Each motor of a racing quadcopter stands on one of these, 112.5 mm from the frame centre. Measured from that centre along the part's axis, two plates clamp it above and below with M3 bolts at 11 and 36 mm; the upper plate supports it out to 40.7 mm. Its neighbours meet it at the centre on planes 43° to one side of the axis and 47° to the other.

The motor is 27.5 mm across and takes four M3 screws from below, on a 16 × 19 mm cross turned 45° to the axis. A 3.8 mm screw head stands 0.9 mm below its face. Thrust is 12 N upward. The part must fit all four corners and meet a wall before the motor does. Crashes break it, so it is also a spare; 800 a year go into new craft.

One flat outline that works either way up serves all four corners, so the arm is routed from 4 mm woven carbon-fibre epoxy laminate with its warp lengthwise.

The lever from the upper plate's edge is 71.8 mm, which makes 860 N mm. The arm is 10.6 mm wide at the outer bolt, less a 3.2 mm hole: 44 MPa, against about 500 MPa for the laminate. The waist narrows to 9.8 mm farther out, where the moment is less. Stiffness decides the material: in phenolic laminate of the same thickness, at about 7 GPa, the arm's bend alone lifts the motor about 4 mm at full thrust and tips it almost 5°. That is too limp for a racer, which steers by quick changes of thrust. At about 55 GPa, the carbon-fibre laminate bends about 0.5 mm and tips the motor 0.6°. It conducts, so the motor leads cross it in heat-shrink sleeves.

The root is mitred to its neighbours with 0.1 mm left on each side, so one arm pulls straight out.

Four radial slots take screws at 8 to 9.5 mm from the motor's axis, so the 16 × 19 mm cross fits either way round and on either face. A 7 mm hole clears the screw head. Two tip lobes reach 127.5 mm, 1.2 mm beyond the motor, and touch a flat wall first. A bulge backs the inner screw on one side.

CAD program (CadQuery, mm):

```python
"""Arm. Two arms lie as cut and two turned over, so that the bulge faces nose or tail; the slots take the same motor on either face."""

import math
import cadquery as cq

WHEELBASE = 225
ARM_ANGLE = 43  # off the nose: a slightly stretched X
ARM_R = WHEELBASE / 2
M3_CLEAR = 3.2
ARM_T = 4  # woven carbon-fibre epoxy, warp lengthwise: phenolic bends eight times as far
OUTER_BOLT = 36  # along the arm
INNER_BOLT = 11  # along the arm
ROOT_W, ROOT_GAP, ROOT_R = 12, 0.1, 1.5  # the mitred roots meet under the main plate
WAIST_W, WAIST_AT, WAIST_R = 9.8, 58, 400
TIP_LOBE = (10.5, 10.6, 4.5)  # beyond the motor's axis, to each side, radius
MOTOR_CROSS = (19, 16)  # standard motor face: four M3 on a 16 x 19 cross
MOTOR_TURN = 45  # the leads leave between two feet
MOTOR_RELIEF = 7  # under the shaft's screw


def polar(r, angle):
    return (r * math.cos(math.radians(angle)), r * math.sin(math.radians(angle)))


def turned(point, angle):
    c, s = polar(1, angle)
    return (point[0] * c - point[1] * s, point[0] * s + point[1] * c)


def belt(discs):
    """A closed outline that runs anticlockwise round discs (x, y, radius) and straight between them; a negative radius is a hollow."""
    runs = []
    for (x0, y0, r0), (x1, y1, r1) in zip(discs, discs[1:] + discs[:1]):
        way = math.atan2(y1 - y0, x1 - x0) + math.asin((r0 - r1) / math.hypot(x1 - x0, y1 - y0))
        out = (math.sin(way), -math.cos(way))
        runs.append((
            (x0 + out[0] * r0, y0 + out[1] * r0),
            (x1 + out[0] * r1, y1 + out[1] * r1),
        ))
    outline = cq.Workplane("XY").moveTo(*runs[0][0])
    for (_, end), (following, _) in zip(runs, runs[1:] + runs[:1]):
        outline = outline.lineTo(*end).tangentArcPoint(following, relative=False)
    return outline.close()


edge = ROOT_GAP + ROOT_R
side = ROOT_W / 2 - ROOT_R
sin, cos = polar(1, ARM_ANGLE)[::-1]
root = [turned(p, -ARM_ANGLE) for p in ((edge, (side + edge * sin) / cos), (edge, edge), ((side + edge * cos) / sin, edge))]
reach, spread, lobe = TIP_LOBE

result = (
    belt([
        *[(*p, ROOT_R) for p in root],
        (WAIST_AT, -WAIST_W / 2 - WAIST_R, -WAIST_R),
        (ARM_R - 28, -35.6, -30),
        (ARM_R - 7.3, -7.3, 4.8),  # bulge round the inner motor screw
        (ARM_R + 0.5, -18.7, -8),
        (ARM_R + reach, -spread, lobe),
        (ARM_R + reach + 10.8, 0, -10),  # notch between the lobes
        (ARM_R + reach, spread, lobe),
        (ARM_R - 1.7, 25.9, -15),
        (ARM_R - 3, -9.4, 20),
        (ARM_R - 33, 55.2, -50),
        (WAIST_AT, WAIST_W / 2 + WAIST_R, -WAIST_R),
    ])
    .pushPoints([(INNER_BOLT, 0), (OUTER_BOLT, 0)])
    .circle(M3_CLEAR / 2)
    .pushPoints([(ARM_R, 0)])
    .circle(MOTOR_RELIEF / 2)
    .center(ARM_R, 0)
    .polarArray(sum(MOTOR_CROSS) / 4, MOTOR_TURN, 360, 4)
    .slot2D((MOTOR_CROSS[0] - MOTOR_CROSS[1]) / 2 + M3_CLEAR, M3_CLEAR)
    .extrude(ARM_T)
)
```
